A motor's rotor core carries sixteen magnets on its outside, in two rows of eight, each row 30 long. To cut cogging, the second row is turned by 7.5° against the first. Design the sheet for this core, preferably one sheet for both rows; 20,000 motors a year.

The shaft seat is 36.04 ±0.008, with one keyway 4 wide and 2.3 deep. The core is shrunk on and must pass 24.9 N m.

The magnets are curved to sit on a radius of 33.55, including 0.05 of glue, and each spans 42°. They must be located while the glue sets. The flux to carry between neighbouring poles is 8.2 mWb per metre of core length. The stator round the rotor has a bore of 78 and is stamped from 0.5 mm sheet.

The outside is 67 across, 68.6 over the ribs, which is smaller than the stator's 78 bore. The same die can therefore cut this sheet from what would be the stator's slug, in the same M400-50A of 0.5. It takes 120 sheets a motor and no strip of its own.

Eight ribs, 1.5 wide and 0.8 high, stand in the 1.75 gaps between magnets and locate them. The ring behind the magnets is 15.5 thick, so it carries 8.2 / 15.5 = 0.53 T, far from saturation.

A tab, 3.9 wide and 2 high, enters the keyway. It lies 3.75° from a pole's middle. Turned over, the sheet puts its poles 3.75° to the other side, and the two rows differ by the 7.5° asked for. One punch set makes both.

The bore is 36 +0.025/-0.045, so even the widest is 0.007 tight. If that grip slipped, the tab would take the torque: about 1,460 N along 60, near 12 MPa.

CAD program (build123d, mm):

```python
"""Rotor lamination."""

from build123d import *

SHEET = 0.5
POLES = 8
ROW_OFFSET = 7.5
ROTOR_BORE = 36
ROTOR_R = 33.5
ROTOR_RIB = (1.5, 0.8)
ROTOR_TAB = (3.9, 2)

# The tab lies half the rows' offset from a pole, so the second stack is the first turned over
with BuildPart() as lamination:
    with BuildSketch() as sheet:
        Circle(ROTOR_R)
        with PolarLocations(ROTOR_R, POLES, (360 / POLES + ROW_OFFSET) / 2):
            RectangleRounded(2 * ROTOR_RIB[1], ROTOR_RIB[0], 0.3)
        Circle(ROTOR_BORE / 2, mode=Mode.SUBTRACT)
        with Locations((0, ROTOR_BORE / 2)):
            RectangleRounded(ROTOR_TAB[0], 2 * ROTOR_TAB[1], 0.4)
    extrude(amount=SHEET)

result = lamination.part
```
